The stator core carries the windings of a small four-pole capacitor motor (230 V, 50 Hz, 160 W) and also lines up the two aluminium housings of the pump around it. Measure lengths from its front end.

- Rotor: 51.4 mm diameter, 55 mm long, 17 bars.
- Windings: a main and an auxiliary phase, drawn in from the bore.
- Front housing: 90.00 mm bore over the first 34 mm. It must hold the core firmly and is heated for assembly.
- Rear housing: 90.00 mm bore from 34 to 56 mm. It must slide on by hand and be centred.
- A 3 mm pin in the front housing, 30.8 mm back, stands 1.7 mm into the bore. The core must pass over it and be stopped by it from turning.
- Torque 0.7 N m at the start. The winding's protector opens at 130 °C.
- 10,000 a year.

An alternating field calls for thin insulated sheets, so I stamp M400-50A, 0.5 mm thick, interlock it to 55 mm and grind the outside.

The bore is 52 mm, for an air gap of 0.3 mm. Twenty-four slots give six to each pole. They widen outwards, which keeps the teeth about 3.5 mm wide all the way. Half a pole's flux then needs 6 × 3.5 × 2/π/2 = 6.7 mm of yoke, and there are 7.5 mm behind the slots, though only 5.5 under the keyway. Each slot opens 2 mm to the bore for the wire, and epoxy insulates it.

The outside has two sizes. From 2 to 34 mm it is 90.09 mm, a press fit. The rest is 89.96 mm: a short pilot in front and a sliding spigot behind. Aluminium outgrows steel by about 9 millionths per degree, so the press would be gone after a rise of some 110 K. A keyway 3.6 wide and 2 deep therefore runs the full length over the pin.

The part in build123d (millimetres):

```python
"""Stator core. Pressed into the front housing; its rear end is the spigot that centres the rear housing."""

from build123d import *

SEAM_X = 122
STACK_X, STACK_L, STATOR_D, STATOR_BORE, SLOTS = 88, 55, 90, 52, 24
STATOR_PRESS = 0.09
STATOR_PLAY = 0.04
STATOR_PILOT = 2
KEYWAY = (2, 3.6)
UP = (Align.CENTER, Align.CENTER, Align.MIN)
CUT = Mode.SUBTRACT


def stator_slots():
    with BuildSketch() as slots:
        with PolarLocations(0, SLOTS, 180 / SLOTS):
            Polygon((26.9, -1.8), (37, -3.12), (37.5, -2.6), (37.5, 2.6), (37, 3.12), (26.9, 1.8), align=None)
    return slots.sketch


stock = 0.0

with BuildPart() as core:
    start, end = (0, STACK_L) if stock else (STATOR_PILOT, SEAM_X - STACK_X)
    with Locations((0, 0, start)):
        Cylinder((STATOR_D + STATOR_PRESS) / 2 + stock, end - start, align=UP)
    Cylinder((STATOR_D - STATOR_PLAY) / 2, STACK_L, align=UP)
    with BuildSketch():
        Circle(STATOR_BORE / 2)
        add(stator_slots())
        with PolarLocations(STATOR_BORE / 2, SLOTS, 180 / SLOTS):
            Rectangle(4, 2)
        with Locations((STATOR_D / 2, 0)):
            Rectangle(2 * KEYWAY[0], KEYWAY[1])
    extrude(amount=STACK_L, mode=CUT)

result = core.part
```
